We need the upper part of a precision turntable's pedestal, which carries the turning spindle; 30 a year, indoors. From the joint plane and the upright axis: the lower part is an octagon 524 mm across flats, main flats 284, sides leaning in 1°, with eight M8 threads at 198 mm radius from 22.5° and 8 mm dowels 240 mm left and right, whose spacing varies by ±0.12 mm. The spindle enters from below with a 224 mm neck, 47 mm high, and a 280 mm flange with eight M8 threads at 132.5 mm radius from 0°. Above, a 432 mm cover ring seats at 58 mm, with M6 screws at 162 mm radius, 12° either side of the left-right line. A 20 mm stop post stands 228 mm to the right, its foot at 40 mm, on an M6 screw; a dog sweeps past at 65 mm. Loads are 1.6 kN down, 230 N m overturning and 2.5 kN sideways on the post.

The part joins a wide octagon to a central spindle, so it is a shallow box: a 10 mm deck (8 mm under the cover ring), 9 mm walls and a thick hub, tied by eight 11 mm ribs that run through the joint screws' bosses. Cast iron suits it, because sand casting on one core gives the ribs, hub and bosses in one piece, and 30 a year carries a pattern. Pocket walls have draft, and the outside continues the 1° lean.

The hub is 290 mm outside, so the spindle's 280 mm flange bears fully on it. All sixteen M8 screws go in from above, with heads sunk 10 or 15 mm so that the cover ring lies flat over them.

Two round dowel holes would not fit a spacing that varies by ±0.12 mm. The right hole is reamed and places the part. The left is a slot, 8.06 mm wide, that frees its pin by 1 mm each way along the radius and only sets the angle. The post's socket is 20 mm deep and shares the right dowel's boss, which takes the sideways blow.

The model, in build123d:

```python
"""Pedestal top."""

import math
from typing import NamedTuple
from build123d import *

DRAFT = 1  # on cast walls
EDGE = 0.5  # lead-in on turned edges
FIT = 0.03  # play on each side of the left dowel in its slot
PITCH_OF = {3: 0.5, 4: 0.7, 5: 0.8, 6: 1, 8: 1.25, 10: 1.5, 12: 1.5, 16: 2}
CLEARANCE = {3: 3.4, 4: 4.5, 5: 5.8, 6: 6.6, 8: 9, 10: 11}
COUNTERBORE = {3: 6, 4: 8, 5: 9, 6: 10.5, 8: 14, 10: 17.5}
CONE_HEAD = 2.24  # ISO 10642 head, in thread diameters
PED_AF, PED_FLAT = 530, 286  # across flats, and the width of a main flat, at the floor
PED_H, SEAM_Z, SEAM_EDGE = 220, 160, 0.6
PED_WALL, CAST_R = 9, 6
BOSS_D = 36
DECK_T, RIB_T, PED_HUB_D = 10, 11, 290  # upper half
JOINT_R, PED_DOWEL_R = 198, 240
PED_DOWEL_FLOAT = 1  # the right dowel places the upper half; the left one clocks it, in a slot that frees the pin so far each way along the radius
RING_D = 432
RING_STEP_D = 362
RING_SUNK = 2
POST_R = 228
POST_D = 20
POST_SUNK = 20
NECK_D = 224
HOUSING_SCREW_R = 132.5
UP = (0, 0, 1)
DOWN = (0, 0, -1)
LEAN = math.tan(math.radians(DRAFT))
ON_FLOOR = (Align.CENTER, Align.CENTER, Align.MIN)


class Holes(NamedTuple):
    """Like holes that enter a face whose outward normal is `way`. `size` is the screw's, or the diameter of a plain or reamed hole."""

    kind: str  # tapped, clear, counterbored, countersunk, reamed or plain
    size: float
    points: list
    way: tuple
    depth: float
    head: float = 0  # depth of a counterbore
    blind: bool = False
    fine: float = 0  # pitch of a fine thread
    mouth: float = 0  # diameter of a 90 degree cone at the face

    @property
    def pitch(self):
        return self.fine or PITCH_OF[self.size]

    @property
    def drilled(self):
        """Diameter and depth of the drilled hole."""
        if self.kind == "tapped":
            return round(self.size - self.pitch + 0.01, 1), self.depth + 3 * self.pitch * self.blind
        if self.kind == "reamed":
            return self.size - 0.2, self.depth + self.blind
        return self.size if self.kind == "plain" else CLEARANCE[self.size], self.depth

    def seats(self, lift=0):
        """Where the screws or pins of these holes sit."""
        return [Plane(Vector(p), z_dir=self.way).offset(lift - self.head).location for p in self.points]


def drill(patterns):
    for holes in patterns.values():
        diameter, depth = holes.drilled
        with Locations(*holes.seats(holes.head)):
            if holes.kind == "counterbored":
                CounterBoreHole(diameter / 2, COUNTERBORE[holes.size] / 2, holes.head, depth)
            elif holes.kind == "countersunk" or holes.mouth:
                CounterSinkHole(diameter / 2, (holes.mouth or CONE_HEAD * holes.size) / 2, depth, 90)
            else:
                Cylinder(diameter / 2, depth, align=(Align.CENTER, Align.CENTER, Align.MAX), mode=Mode.SUBTRACT)
            if holes.kind in ("tapped", "reamed"):
                Cylinder(holes.size / 2, holes.depth, align=(Align.CENTER, Align.CENTER, Align.MAX), mode=Mode.SUBTRACT)


def polar(radius, angle, z=0, across=0):
    c, s = math.cos(math.radians(angle)), math.sin(math.radians(angle))
    return radius * c - across * s, radius * s + across * c, z


def circle_of(count, radius, z, start=0):
    return [polar(radius, start + k * 360 / count, z) for k in range(count)]


def octagon_corners(across_flats):
    half, flat = across_flats / 2, (PED_FLAT - (PED_AF - across_flats) * math.tan(math.pi / 8)) / 2
    return [polar(half, angle, across=side * flat)[:2] for angle in (0, 90, 180, 270) for side in (-1, 1)]


def across_at(z):
    """The pedestal across flats at a height."""
    return PED_AF - 2 * z * LEAN


TOP_H = PED_H - SEAM_Z
RING_SEAT, POST_SEAT = TOP_H - RING_SUNK, TOP_H - POST_SUNK
RING_SCREWS = [polar(RING_STEP_D / 2 - 19, angle)[:2] for angle in (12, 168, 192, 348)]  # they hold the cover ring
TOP_HOLES = {
    "joint": Holes("counterbored", 8, circle_of(8, JOINT_R, RING_SEAT, 22.5), UP, RING_SEAT, 15),
    "housing": Holes("counterbored", 8, circle_of(8, HOUSING_SCREW_R, RING_SEAT), UP, RING_SEAT, 10),
    "ring": Holes("tapped", 6, [(x, y, RING_SEAT) for x, y in RING_SCREWS], UP, DECK_T - RING_SUNK),
    "post": Holes("tapped", 6, [(POST_R, 0, POST_SEAT)], UP, 14, blind=True),
    "dowel": Holes("reamed", 8, [(PED_DOWEL_R, 0, 0)], DOWN, 13, blind=True),
}


def dowel_slot():
    with BuildSketch() as slot:
        with Locations((-PED_DOWEL_R, 0)):
            SlotCenterToCenter(2 * PED_DOWEL_FLOAT, TOP_HOLES["dowel"].size + 2 * FIT)
    return slot.sketch


def top_skin(stock=0):
    with BuildPart() as skin:
        with BuildSketch(Plane.XY.offset(-stock)):
            Polygon(*octagon_corners(across_at(SEAM_Z - stock)), align=None)
        extrude(amount=TOP_H + stock, taper=DRAFT)
    return skin.part


def top_pockets(stock=0):
    """The cored pockets of the upper half, which leave a deck on eight ribs round a hub."""
    with BuildPart() as pockets:
        with BuildSketch():
            Polygon(*octagon_corners(across_at(SEAM_Z) - 2 * PED_WALL), align=None)
            Circle(PED_HUB_D / 2, mode=Mode.SUBTRACT)
            with PolarLocations(PED_AF / 2, 8, 22.5):
                Rectangle(PED_AF / 1.5, RIB_T, mode=Mode.SUBTRACT)
            with PolarLocations(JOINT_R, 8, 22.5):
                Circle(BOSS_D / 2, mode=Mode.SUBTRACT)
            with PolarLocations(PED_DOWEL_R + 8, 2):
                SlotOverall(2 * BOSS_D, BOSS_D, mode=Mode.SUBTRACT)
            fillet(vertices(), CAST_R + 2)
        plan = pockets.pending_faces[:]
        extrude(amount=TOP_H - DECK_T, taper=1.5 * DRAFT)
        fillet(pockets.edges().group_by(Axis.Z)[-1], CAST_R - 2)
        if stock:
            extrude(plan, amount=stock, dir=DOWN)
    return pockets.part


with BuildPart() as top:
    add(top_skin())
    chamfer(top.faces().sort_by(Axis.Z)[0].edges(), SEAM_EDGE)
    add(top_pockets(), mode=Mode.SUBTRACT)
    Cylinder(NECK_D / 2, TOP_H, align=ON_FLOOR, mode=Mode.SUBTRACT)
    Cone(NECK_D / 2 + EDGE, NECK_D / 2, EDGE, align=ON_FLOOR, mode=Mode.SUBTRACT)
    with Locations((0, 0, RING_SEAT)):
        Cylinder(RING_D / 2, RING_SUNK, align=ON_FLOOR, mode=Mode.SUBTRACT)
    with Locations((POST_R, 0, POST_SEAT)):
        Cylinder(POST_D / 2, POST_SUNK, align=ON_FLOOR, mode=Mode.SUBTRACT)
    extrude(dowel_slot(), amount=TOP_HOLES["dowel"].depth, dir=UP, mode=Mode.SUBTRACT)
    drill(TOP_HOLES)

result = top.part
```
